Needed: a brace for the inside corner between a gripper arm's horizontal top plate and the upright that hangs from it. It keeps the upright square while the arm squeezes and lifts a tote.

- Datum: the corner where the upright's inner face meets the top plate's underside.
- The top plate is 9 mm thick and reaches 118.8 mm inward. The upright is 8 mm thick and 214 mm deep.
- The upright has a groove 8.1 mm wide and 1 mm deep for the brace, running down from the top for at least 155 mm.
- Between a guide block on one side and the plates' edge on the other there is 19 mm of width.
- Load: 44 N·m, swinging the upright's lower end outward.
- Both plates can be drilled for screws from their outer sides.
- Dry indoor air; 20 a year.

The brace works as a triangle, 102 mm along the top plate and 155 mm down the upright. Its sloping side carries the load in tension: 44 N·m at about 81 mm from the corner is 543 N, or 4 MPa on a strip 16 × 8 mm. Stiffness matters more than strength, so the triangle is long and the middle can go. A triangular window leaves webs of about 15 mm.

Those webs also hold the threads. The back edge has four M4 and the top edge two, each 11 mm deep, and the drilled holes end before the window. If the upright pivots at the top, the lowest screw alone could hold it with 44,000 / 143 = 308 N.

The back edge stands 1 mm proud of the datum to fill the groove, which sets the brace's place before the screws go in. It is 8 mm aluminium 6061-T6, cut as a laser blank, faced, milled square and anodised.

The part in build123d (millimetres):

```python
"""Jaw gusset, drawn lying on its side.

The origin is in the corner between the plates; x runs inward along the top plate, y up along the upright.
"""

from build123d import *

PITCH = {2: 0.4, 3: 0.5, 4: 0.7, 5: 0.8, 6: 1, 8: 1.25, 12: 1, 16: 1.5}  # M12 and M16 are fine threads
TAP_DRILL = {3: 2.5, 4: 3.3, 5: 4.2, 6: 5, 8: 6.8, 12: 11}
CORNER = 2.5  # smallest milled inside radius
OUTWARD = {"+x": (1, 0, 0), "-x": (-1, 0, 0), "+y": (0, 1, 0), "-y": (0, -1, 0), "+z": (0, 0, 1), "-z": (0, 0, -1)}


def facing(way, points):
    """Places on a face that looks that way; their z axis points out of it."""
    return [Plane(origin=p, z_dir=OUTWARD[way]).location for p in points]


PLATE_T = 8
EDGE_TAP = 11
GUSSET_SEAT = 1
GUSSET_TIP = 9
BRACE_L = 102
BRACE_H = 155
BRACE_NOSE = 5
BRACE_WEB, BRACE_WINDOW_L, BRACE_WINDOW_H = 15, 77, 114
BRACE_SCREWS, BRACE_TOP_SCREWS = [8 + 45 * k for k in range(4)], (26, 84)
DOWN = (Align.CENTER, Align.CENTER, Align.MAX)


def bore(d, depth):
    Cylinder(d / 2, depth, align=DOWN, mode=Mode.SUBTRACT)


def tapped(d, depth, blind=False):
    """A thread at its major diameter; a blind one has two pitches of drilled hole under it."""
    bore(d, depth)
    if blind:
        bore(TAP_DRILL[d], depth + 2 * PITCH[d])


def outline_of(*points):
    """A sketch inside these corners."""
    with BuildSketch() as sketch:
        with BuildLine():
            Polyline(*points, close=True)
        make_face()
    face = sketch.face()
    return face if face.normal_at().Z > 0 else -face


length = BRACE_L
height = BRACE_H
nose = BRACE_NOSE
web = BRACE_WEB
window_l = BRACE_WINDOW_L
window_h = BRACE_WINDOW_H
back_screws = BRACE_SCREWS
top_screws = BRACE_TOP_SCREWS
tap = EDGE_TAP

with BuildSketch() as window:
    add(outline_of((web, -web), (window_l, -web), (web, -window_h)))
    fillet(window.vertices(), CORNER)
with BuildPart() as part:
    with BuildSketch():
        add(outline_of((-GUSSET_SEAT, 0), (length, 0), (length, -nose), (GUSSET_TIP, -height), (-GUSSET_SEAT, -height)))
        add(window.sketch, mode=Mode.SUBTRACT)
    extrude(amount=PLATE_T)
    with Locations(*facing("-x", [(-GUSSET_SEAT, -y, PLATE_T / 2) for y in back_screws]), *facing("+y", [(x, 0, PLATE_T / 2) for x in top_screws])):
        tapped(4, tap, blind=True)

result = part.part
```
